On a welding robot's turret, this tray holds the plugs that join its 220 V and signal wiring; a lid of the same outline closes it 23 mm above the mounting face, at the cables' centre height. From the middle of that face the turret has M5 threads at (−8, −33), (44, −33) and (18, 33); power plug pairs, 44 x 22 x 27 mm, lie at (−24, −10) and, turned 90 degrees, (22, 0), and signal pairs, 36 x 14 x 22, at (−24, 16) and, turned, (50, 0), each held by a 2.9 mm tapping screw that reaches 6 mm below it. Cables of 16 and 12 mm leave the −y side at x 16 and 40, those of 9, 7, 10 and 7 leave the +y side at x 42, 24, −12 and 6, in grommets whose necks are 4 mm thicker than the cable, and an M32 conduit fitting fills the −x end; 300 a year.

Live plugs ask for an insulating box that resists flame, with many bosses and entries. Moulded ABS V0 gives all of them in one shot.

The tray measures 150 x 96 x 23, with a 3 mm floor and side walls that thin from 3 mm at the rim to 2.5 at the floor, as the inside has only 1.5 degrees of draft. Every entry is a half round, open at the rim, so finished cables are laid in from above and the mould needs no slides. The outside has 3 degrees of draft, because the tool shuts on it at each entry. Each cable entry is 0.8 mm smaller than its grommet's neck, so the closed lid grips the cable.

ABS creeps under a tight screw. The three M5 holes therefore take steel sleeves, 5 long, in bosses 4.9 high: the screw clamps steel, and its washer only holds the plastic down.

Each plug pair stands on a 6.5 mm boss, deep enough for its tapping screw. Four corner posts take the lid's screws.

CAD program (CadQuery, mm):

```python
"""Turret junction box."""

import cadquery as cq

DRAFT = 1.5
LOOMS = [(16, -9), (12, 9)]
JUNCTION_H, JUNCTION_WALL, JUNCTION_CORNER = 23, 3, 16
SHUT_OFF_DRAFT = 3  # of the outside, on which the core shuts in each cable entry
BOX_SCREW = (3.5, 32)
BOX_POST_D = 7.5
BOX_SLEEVE = (5.3, 10, 5)
SLEEVE_BOSS = (15, 4.9)
LINK_SCREW, LINK_BOSS = (2.9, 16), (7, 6.5)
GROMMET_NECK = 4
GROMMET_SQUEEZE = 0.8
FITTING_THREAD = (32, 12)

length, width = 150, 96
# cable entries in its long sides: x, diameter
front = [(16, LOOMS[0][0]), (40, LOOMS[1][0])]  # the looms
rear = [(42, 9), (24, 7), (-12, 10), (6, 7)]  # the leads of J1 and J2
holes = [(-8, 33), (44, 33), (18, -33)]  # its three screws
# its plug pairs: a pair of each kind for the arm, and one for J1 and J2
power = [(-24, 10), (22, 0)]
encoder = [(-24, -16), (50, 0)]


def junction_shape(wall=0):
    """One half of a junction box, solid, with its rim on z = 0; with a wall, the room inside it."""
    outline = (
        cq.Sketch()
        .rect(length - 2 * wall, width - 2 * wall)
        .vertices()
        .fillet(JUNCTION_CORNER - wall)
    )
    return (
        cq.Workplane("XY")
        .placeSketch(outline)
        .extrude(JUNCTION_H - wall, taper=DRAFT if wall else SHUT_OFF_DRAFT)
        .faces(">Z")
        .edges()
        .fillet(5 - wall)
    )


def cones(r_low, r_high, low, high, spots):
    """Upright cones between two heights."""
    cone = cq.Solid.makeCone(r_low, r_high, high - low, cq.Vector(0, 0, low), cq.Vector(0, 0, 1))
    return cq.Workplane("XY").pushPoints(spots).eachpoint(lambda loc: cone.moved(loc))


# The shell with its cored posts
post_x, post_y = length / 2 - JUNCTION_CORNER, (width - 19) / 2
post_spots = [(post_x, post_y), (-post_x, post_y), (-post_x, -post_y), (post_x, -post_y)]
hole, depth = 0.8 * BOX_SCREW[0], JUNCTION_H - JUNCTION_WALL

tray = (
    junction_shape()
    .cut(junction_shape(JUNCTION_WALL))
    .union(cones(BOX_POST_D / 2, BOX_POST_D / 2 + 0.4, 0, JUNCTION_H - 1, post_spots))
    .cut(cones(hole / 2, hole / 2 - depth / 100, 0, depth, post_spots))
)

# Half of each entry
tray = tray.cut(
    cq.Workplane("YZ", origin=(-(length / 2 - 8), 0, 0))
    .circle((FITTING_THREAD[0] + 0.2) / 2)
    .extrude(-9)
)
for way, entries in ((1, front), (-1, rear)):
    for x, d in entries:
        tray = tray.cut(
            cq.Workplane("XZ", origin=(x, way * (width / 2 - 4), 0))
            .circle((d + GROMMET_NECK - GROMMET_SQUEEZE) / 2)
            .extrude(-way * 5)
        )

# Sleeve bosses
sleeve_z = JUNCTION_H - SLEEVE_BOSS[1]
tray = tray.union(
    cones(SLEEVE_BOSS[0] / 2, SLEEVE_BOSS[0] / 2 + 0.15, sleeve_z, JUNCTION_H, holes)
).cut(
    cones(BOX_SLEEVE[1] / 2 + 0.2, BOX_SLEEVE[1] / 2 + 0.1, sleeve_z, JUNCTION_H, holes)
)

# a boss under each plug pair
link_z = JUNCTION_H - JUNCTION_WALL - LINK_BOSS[1]
plugs = power + encoder
tray = tray.union(
    cones(LINK_BOSS[0] / 2, LINK_BOSS[0] / 2 + 0.15, link_z, link_z + LINK_BOSS[1] + 1, plugs)
).cut(
    cones(0.4 * LINK_SCREW[0], 0.4 * LINK_SCREW[0] - 0.08, link_z, link_z + LINK_BOSS[1] + 0.5, plugs)
)

result = tray
```
